Each machine lifts its implement with two side arms, 40 a year. Both are welded into one frame with a cross tube and turn together.

Datum: the arm's pivot, x along the arm to the rear, y up.
- Pivot: a bronze bush of 50 mm outside diameter and 19 mm seat.
- Cylinder pin: 25 mm, at (150, −15), pressed in.
- Bought hook: two M20 bolts at (405, 0) and (462, 0), entering from outside and reaching 18 mm into the arm. The implement hangs at (580, 0).
- Angle sensor: two M6 screws at (220, 0) and (280, 0).
- A flat brace is welded under the arm, at y = −46.

The frame's rear plate stands 48 mm ahead of the pivot, and the arm swings from 19.5° below level to 51.5° above. At relief pressure the load across the arm at the hook reaches 5.9 kN.

A flat bar shape with holes is all this needs, so it is plasma-cut from 20 mm S355. The bores are finished only after the lift frame is welded, so that heat can't pull pivot and pin holes out of line.

The arm is worst loaded at the cylinder pin. There it is 98 mm high and weakened by the 25 mm hole, which leaves a section modulus of about 23,900 mm³: 5,900 N × 430 mm / 23,900 = 106 MPa.

The 20 mm thickness also suits the joints. It holds the bush over its whole 19 mm seat and gives the M20 bolts 18 mm of thread, so no nuts are needed on the inside.

The lower edge is straight, so the brace lies flat against it. Round the pivot the tail is rounded by 46 mm below and 38 mm above. Through the whole swing it then passes the frame's plate by about 5 mm.

The part in build123d (millimetres):

```python
"""Lower link."""

import math
from build123d import *

def outline(points):
    """The face inside points (u, v) or (u, v, corner radius)."""
    spots = [Vector(*p[:2]) for p in points]
    corners = []
    for k, point in enumerate(points):
        here = spots[k]
        back, on = (spots[k - 1] - here).normalized(), (spots[(k + 1) % len(spots)] - here).normalized()
        if len(point) > 2 and point[2]:
            half = math.radians(back.get_angle(on)) / 2
            leg, rise = point[2] / math.tan(half), point[2] / math.sin(half) - point[2]
            corners.append([here + back * leg, here + (back + on).normalized() * rise, here + on * leg])
        else:
            corners.append([here])
    edges = []
    for corner, following in zip(corners, corners[1:] + corners[:1]):
        if len(corner) == 3:
            edges.append(Edge.make_three_point_arc(*corner))
        if (following[0] - corner[-1]).length > 1e-5:
            edges.append(Edge.make_line(corner[-1], following[0]))
    face = Face(Wire(edges))
    return face if face.normal_at().Z > 0 else -face


def pattern(us, vs):
    return [(u, v) for u in us for v in vs]


def both(v):
    return -v, v


BUSH_D = 50
LINK_T = 20
ROD_EYE, EYE_PIN = (150, -15), 25  # ROD_EYE: along the link, and above it
HOOK_BOLTS = [(405, 0), (462, 0)]
SENSOR_AT, SENSOR_SCREWS = (250, 0), pattern(both(30), (0,))  # inside the right link
LINK_EDGE = -46

with BuildPart() as link:
    extrude(outline([(-40, LINK_EDGE, 46), (492, LINK_EDGE, 12), (492, 46, 12), (350, 64, 300), (-40, 40, 38)]), LINK_T)
    Hole(BUSH_D / 2)
    with Locations(ROD_EYE):
        Hole(EYE_PIN / 2)
    with Locations(*HOOK_BOLTS):
        Hole(20 / 2)
    with Locations(SENSOR_AT), Locations(*SENSOR_SCREWS):
        Hole(6 / 2)

result = link.part
```
